- Pressure plate of the clamp at the handle end of a fret saw. A wing nut pushes it down on the plain end of the blade.
- Datum: the clamp bolt's axis and the fixed clamping face. The bolt is M5 and stands 10 mm out of that face.
- Blade: 0.3 mm thick, its back 2.5 mm below the axis, 0.8 mm wide.
- The jaw behind is 12 mm wide and ends 7 mm below the axis. From about 25 mm above the axis its surface stands 0.3 mm proud of the clamping face and can support the plate.
- There the jaw is 4.3 mm thick, with a 5 mm round hole centred 25.5 mm above the axis.
- Nut: foot 10 mm across, boss 6.5 mm high. It needs its full thread.
- The plate must not turn with the nut, even two turns (1.6 mm) open.
- Bolt pull: up to 1,500 N.
- Damp hands; 30,000 a year.

The jaw offers a support far above the bolt and the blade lies just below it, so the plate is a lever. With its heel at 25 mm, the blade gets 25/27.9, about nine tenths, of the bolt's pull.

It is stamped from 2 mm mild steel, case hardened so that the blade and nut do not mark it, and zinc plated. It is 12 mm wide like the jaw and runs from its tip to the heel, with a 5.5 mm hole for the bolt.

A tongue 3 mm wide is cut from the top and bent through the jaw's hole. It reaches 6.3 mm, so even with the nut two turns open and the plate tilted, more than 1 mm stays in the jaw to stop it turning.

The weak place is beside the bolt hole. As a pure lever it would see about 900 MPa at full pull, so the plate bends slightly until the nut's foot presses directly over the blade. Any lasting set is to be tested.

The part in FreeCAD (millimetres):

```python
"""Rear plate. The origin is on the bolt's axis at the plate's back, 0.3 mm out from the clamping face; +Y is up, +Z toward the nut."""

import FreeCAD as App
import Part
from FreeCAD import Vector

BAR_T = 6
TIP = 7  # jaw's end below the bolt
JAW_T = 4
BLADE_T = 0.3
PLATE_W, PLATE_H, SHOULDER_R, CORNER_R = 12, 25, 2.5, 1
PLATE_T, PLATE_HOLE = 2, 5.5
TONGUE_W, TONGUE_R = 3, 1.6
TONGUE_H = 23.5  # where the lanced tongue starts to bend
TONGUE_OUT = 2  # behind the jaw, so that it still keys the plate with the nut two turns open
FRONT_FACE = BAR_T / 2 - JAW_T
PLATE_Y = FRONT_FACE - BLADE_T
TONGUE_L = BAR_T / 2 + TONGUE_OUT - PLATE_Y


def upright_edges(shape):
    """Edges that run through the plate's thickness."""
    return [e for e in shape.Edges if abs(e.CenterOfMass.z - PLATE_T / 2) < 1e-6]


plate = Part.makeBox(PLATE_W, PLATE_H + TIP, PLATE_T, Vector(-PLATE_W / 2, -TIP, 0))
plate = plate.makeFillet(SHOULDER_R, [e for e in upright_edges(plate) if e.CenterOfMass.y > 0])
plate = plate.makeFillet(CORNER_R, [e for e in upright_edges(plate) if e.CenterOfMass.y < 0])
plate = plate.cut(Part.makeCylinder(PLATE_HOLE / 2, PLATE_T))
plate = plate.cut(Part.makeBox(TONGUE_W, PLATE_H, PLATE_T, Vector(-TONGUE_W / 2, TONGUE_H, 0)))

# tongue, bent down through the jaw
section = Part.Face(Part.makePolygon([
    Vector(-TONGUE_W / 2, TONGUE_H, 0),
    Vector(TONGUE_W / 2, TONGUE_H, 0),
    Vector(TONGUE_W / 2, TONGUE_H, PLATE_T),
    Vector(-TONGUE_W / 2, TONGUE_H, PLATE_T),
    Vector(-TONGUE_W / 2, TONGUE_H, 0),
]))
bend = section.revolve(Vector(0, TONGUE_H, -TONGUE_R), Vector(-1, 0, 0), 90)
tongue = Part.makeBox(
    TONGUE_W, PLATE_T, TONGUE_L - TONGUE_R,
    Vector(-TONGUE_W / 2, TONGUE_H + TONGUE_R, -TONGUE_L),
)

result = plate.fuse(bend).fuse(tongue).removeSplitter()
Part.show(result)
```
